A parking robot lifts cars on horizontal forks, and this is the upright part of a fork, between its blade and its guides. With the fork lowered, z is measured from the floor and y from the fork's middle. Four guide blocks, each 86 mm high with a 97 mm steel body and four M10 threads 15 mm deep on a 60 mm square, sit at y = ±76, z = 240 and 585. A drive nut's block takes four M10 screws at y = ±13, and ±43 in height about z = 362 on one kind of fork, 462 on the other. The blade is 260 mm wide, its underside at z = 15, and two 20 mm webs join at y = ±76. It brings 8.8 kN, 1.15 m in front, and up to 7 kN sideways. The finished fork is too awkward to mill from behind. 160 a year.

The guide blocks need flat, level seats, and these can't be milled once the blade is on. So the plate is finished first: 20 mm S355, laser-cut, with two seats milled 5 mm into its back, then drilled and welded into the fork. A thin resin bed at assembly takes up the distortion.

The lower seat's upper wall is a ledge that stands on its two blocks. With 1 mm of resin under the blocks it bears on 4 mm of their height. It carries about 10 kN including the fork's weight, or 10,000 / (2 × 97 × 4) = 13 MPa, so the blocks' screws don't carry it. The upper seat is open at the top and doesn't fight the ledge.

The plate is as wide as the blade at the blocks, 260 mm, and is waisted to 188 between them to save mass. Both sets of drive holes are drilled, so one piece serves both kinds of fork. Four 6.6 mm holes hold it in the fixture.

CAD program (build123d, mm):

```python
"""Fork shank, drawn lying on its back: x runs across the fork from its middle, y is the height above the floor (z in the text, the names and the comments), and the back is at z = -10."""

from collections import namedtuple
from build123d import *

FORK_TRAVEL = {"outer": (775, 1320), "inner": (1620, 2130)}  # the two kinds of fork and their travels; only the names are used here


def grid(us, vs):
    return [(u, v) for u in us for v in vs]


def square(du, dv, at=(0, 0)):
    return grid((at[0] - du / 2, at[0] + du / 2), (at[1] - dv / 2, at[1] + dv / 2))


def row(middle, pitch, count):
    return [middle + pitch * (k - (count - 1) / 2) for k in range(count)]


Guide = namedtuple("Guide", "w h waist pitch screw head sink height gap block_w block_l steel_l holes thread deep")
RAIL45 = Guide(45, 38, 33, 105, 12, 20, 17, 70, 9.5, 86, 139, 97, 60, 10, 17)
RAIL45_LOW = RAIL45._replace(pitch=52.5, height=60, deep=15)  # the forks' guides: low blocks, and rails with the close hole pitch
FORK_RAIL_Z = (240, 585)
SPINDLE_MID = 412
SPINDLE_PITCH = 100
SPINDLE_Z = dict(zip(FORK_TRAVEL, row(SPINDLE_MID, SPINDLE_PITCH, 2)))
NUT_BLOCK_HOLES = square(86, 26)
SHANK_SINK, SHANK_SEAT_GAP = 5, 2  # the blocks' seats are milled into the back; the lower seat's upper wall is a ledge that stands on its two blocks
FORK_W = 260
FORK_Z = 15
SHANK_WAIST = (188, 300, 530, 20)  # between the seats: width, from z, to z, radius
SHANK_T = 20
SHANK_TOP = 628
WEB_Y = 76
CLEAR = {3: 3.4, 4: 4.5, 5: 5.5, 6: 6.6, 8: 9, 10: 11, 12: 13.5}
UNDER = (Align.CENTER, Align.CENTER, Align.MAX)


def outline(points, plane=Plane.XY):
    """A closed sketch through (u, v) or (u, v, corner radius)."""
    turn = sum(a[0] * b[1] - a[1] * b[0] for a, b in zip(points, [*points[1:], points[0]]))
    with BuildSketch() as sketch:
        Polygon(*[p[:2] for p in points[:: 1 if turn > 0 else -1]], align=None)
        for u, v, radius in (p for p in points if len(p) > 2):
            fillet(sketch.vertices().sort_by_distance((u, v, 0))[0], radius)
    return plane * sketch.sketch


def plate(points, t):
    extrude(outline(points), t / 2, both=True)


def holes(points, d, plane=Plane.XY, depth=None):
    """Holes into the plane's face: right through, or blind."""
    with Locations(*[plane.location * Pos(u, v) for u, v in points]):
        if depth:
            Cylinder(d / 2, depth, align=UNDER, mode=Mode.SUBTRACT)
        else:
            Hole(d / 2)


def block(x0, y0, z0, x1, y1, z1, mode=Mode.ADD):
    with Locations((x0, y0, z0)):
        Box(x1 - x0, y1 - y0, z1 - z0, align=Align.MIN, mode=mode)


def block_holes(guide, centres):
    return [p for at in centres for p in square(guide.holes, guide.holes, at)]


FORK_BLOCK_HOLES = block_holes(RAIL45_LOW, grid((-WEB_Y, WEB_Y), FORK_RAIL_Z))
SHANK_SEATS = [(z - RAIL45_LOW.block_w / 2 - SHANK_SEAT_GAP, z + RAIL45_LOW.block_w / 2) for z in FORK_RAIL_Z]  # from z, to z
SHANK_FIXTURE_HOLES = grid(row(0, 90, 2), row(SPINDLE_MID, 200, 2))


def shank_nut_holes(which):
    return [(v, SPINDLE_Z[which] + u) for u, v in NUT_BLOCK_HOLES]


w, (waist, low, high, radius) = FORK_W / 2, SHANK_WAIST
side = [(w, FORK_Z), (w, low, 5), (waist / 2, low, radius), (waist / 2, high, radius), (w, high, 5), (w, SHANK_TOP, 15)]
with BuildPart() as part:
    plate(side + [(-y, *rest) for y, *rest in side[::-1]], SHANK_T)
    for z0, z1 in SHANK_SEATS:
        block(-w, z0, -SHANK_T / 2, w, z1, SHANK_SINK - SHANK_T / 2, Mode.SUBTRACT)
    holes(SHANK_FIXTURE_HOLES, CLEAR[6])
    holes(FORK_BLOCK_HOLES + [p for which in FORK_TRAVEL for p in shank_nut_holes(which)], CLEAR[10])

result = part.part
```
